Under an underwater measuring tool, a bumper must keep an ultrasonic probe off the ground. Taking the tool's main pin as datum, the probe's tip comes no lower than 334 mm below it; the 50 mm wide probe moves between 760 and 960 ahead, and up to 707 to the right. The bumper is carried by a 40 mm cross tube whose axis lies 361 ahead and 371 below. If the 130 kg tool is set down nose first, half its weight, 640 N, rests on the bumper's front. Sea water must run in and out freely. Two a year.

One tube bent to a U goes round the probe's field with no joint at the front, where the knocks come. It is 316, 40 × 2, bent at 120 mm radius: 1,520 between the legs' axes and 910 long to the axis of its front, which lies 1,076 ahead of the pin.

It lies level with the cross tube, so on flat ground both touch together. Its top is 17 mm below the probe's lowest point and its underside 57 mm.

Set down on its front, each leg takes 320 N at 715 mm from the cross tube. With a modulus of 2,160 mm³ that is 106 MPa, about half of what annealed 316 yields at.

The ends take vented rubber plugs, but through these alone it wouldn't flood and drain freely: their 8 mm holes lie at mid-height, so the level tube would keep air above them and water below, and nothing would vent the front. So a 10 mm hole goes straight down through both walls of the front tube, 140 mm in from each leg's axis. The holes lie near the legs because the front bends most in its middle. With 1,480 between the legs' axes, the probe at the far right would overlap the leg by 12 mm. But under the 640 N the cross tube, held by posts 670 mm in from each leg, twists 1.4° and bends, and the leg rises about 25 mm there, more than the 17 mm gap: it would strike a lowered probe. The 1,520 leaves 8 mm beside the probe. The cross tube's designer is asked to lengthen it by 40 mm, to 1,520 between the legs' axes.

The part in build123d (millimetres):

```python
"""Tool loop. The origin is the rear end of the left leg's axis, 760 left of the tool's middle, 166 ahead of the pin and 371 below it; x points right, y down and z ahead."""

from build123d import *

LOOP_D = 40
LOOP_WALL = 2
LOOP_X = 760  # the legs pass beside the probe
LOOP_Y = (166, 1076)
LOOP_R = 120
VENT_D, VENT_IN = 10, 140  # holes down through the front tube, this far in from each leg's axis
width = 2 * LOOP_X
height = LOOP_Y[1] - LOOP_Y[0]
radius = LOOP_R
d = LOOP_D
wall = LOOP_WALL

with BuildPart() as piece:
    with BuildLine() as path:
        FilletPolyline((0, 0, 0), (0, 0, height), (width, 0, height), (width, 0, 0), radius=radius)
    with BuildSketch():
        Circle(d / 2)
        if wall:
            Circle(d / 2 - wall, mode=Mode.SUBTRACT)
    sweep(path=path.line)
    with Locations((VENT_IN, 0, height), (width - VENT_IN, 0, height)):  # it floods and drains
        Cylinder(VENT_D / 2, 2 * d, rotation=(90, 0, 0), mode=Mode.SUBTRACT)

result = piece.part
```
